The stator core of a ten-pole servo motor is a 91 mm stack of these sheets, bonded together; at 2,000 motors a year. It carries twelve coils, one to a tooth, each of 52 turns of 0.9 mm wire, laid by a needle from the bore. The rotor is 75 mm in diameter and turns at 3,240 rpm, so the field alternates at 270 Hz. Outside, an aluminium housing with a 125 mm bore holds the stack by shrinkage alone and carries off its heat; it runs at up to 120 °C. A 5 mm pin stands 2.5 mm into that bore at the bottom, in line with a tooth, to guide the stack in. Moulded insulators on both ends locate with pegs, 2.65 mm thick at the root and 2.35 mm at the tip, at 56.5 mm radius, at 30, 150, 210 and 330°.

At 270 Hz, eddy currents call for thin sheet, so I choose M270-35A at 0.35 mm. That makes 260 sheets a motor and 520,000 a year, clearly stamping work.

The outside is 125.25 mm. From 20 to 120 °C the aluminium bore outgrows the steel by about 0.14 mm, so 0.11 mm of grip remains.

The bore of 76 mm leaves 0.5 mm round the rotor. Teeth are 11 mm wide with parallel sides, so the flux density stays even along them. Each tooth's flux splits in two behind it, so the yoke needs 5.5 mm; behind each slot's middle it has 6.7 mm.

Slot mouths are 3 mm wide, which lets the needle and wire through while the tooth tips still cover most of the bore. Slot corners have a 0.8 mm radius, to spare the insulation.

Four 3 mm holes for the pegs lie behind teeth, where the steel is broadest. The notch at the bottom, 5.2 mm wide, slides along the guide pin.

The part in CadQuery (millimetres):

```python
"""Stator lamination."""

from math import cos, radians, sin
import cadquery as cq

LEAD = 0.5
LOCK_NOTCH = (5.2, 3.5)
STATOR_D = 125
STATOR_BORE = 76
STACK_SHEET_T = 0.35
SHRINK = 0.25  # at 120 C the housing has grown 0.14 more than the stack, and 0.11 still grips
SLOTS, TOOTH_W, SLOT_MOUTH, SLOT_INNER, SLOT_OUTER, SLOT_R = 12, 11, 3, 40, 54, 0.8
PEG_R = 56.5
PEG_D = 3
PEG_ANGLES = (30, 150, 210, 330)


def polar(r, angle):
    return r * cos(radians(angle)), r * sin(radians(angle))


def circle_of(pcd, angles=(0, 90, 180, 270)):
    return [polar(pcd / 2, a) for a in angles]


HALF_SLOT = 180 / SLOTS
PEGS = circle_of(2 * PEG_R, PEG_ANGLES)


def aside(r, angle, across):
    """The point at that radius and angle, moved at right angles to its radius."""
    return tuple(a + b for a, b in zip(polar(r, angle), polar(across, angle + 90)))


def slot_corners(mouth=STATOR_BORE / 2 - 1):
    """A slot about +x, between two teeth with parallel sides; its mouth reaches in to x = mouth."""
    c, s = cos(radians(HALF_SLOT)), sin(radians(HALF_SLOT))
    half = [
        (mouth, -SLOT_MOUTH / 2),
        aside(SLOT_INNER, -HALF_SLOT, (SLOT_INNER * s - SLOT_MOUTH / 2) / c),
        aside(SLOT_INNER, -HALF_SLOT, TOOTH_W / 2),
        aside(SLOT_OUTER, -HALF_SLOT, TOOTH_W / 2),
    ]
    return [*half, (SLOT_OUTER / c, 0), *[(x, -y) for x, y in half[::-1]]]


# the four corners beside the teeth are rounded
slot = (
    cq.Workplane("XY")
    .polyline(slot_corners())
    .close()
    .extrude(STACK_SHEET_T)
    .edges("|Z")
    .filter(lambda e: abs(e.Center().y) > SLOT_MOUTH)
    .fillet(SLOT_R)
)

notch = (
    cq.Workplane("XY", origin=(0, -STATOR_D / 2, 0))
    .rect(LOCK_NOTCH[0], 2 * LOCK_NOTCH[1])
    .extrude(STACK_SHEET_T)
    .edges("|Z")
    .fillet(LEAD)
)

lamination = (
    cq.Workplane("XY")
    .circle((STATOR_D + SHRINK) / 2)
    .circle(STATOR_BORE / 2)
    .pushPoints(PEGS)
    .circle(PEG_D / 2)
    .extrude(STACK_SHEET_T)
    .cut(notch)
)
for i in range(SLOTS):
    lamination = lamination.cut(slot.rotate((0, 0, 0), (0, 0, 1), (2 * i + 1) * HALF_SLOT))

result = lamination
```
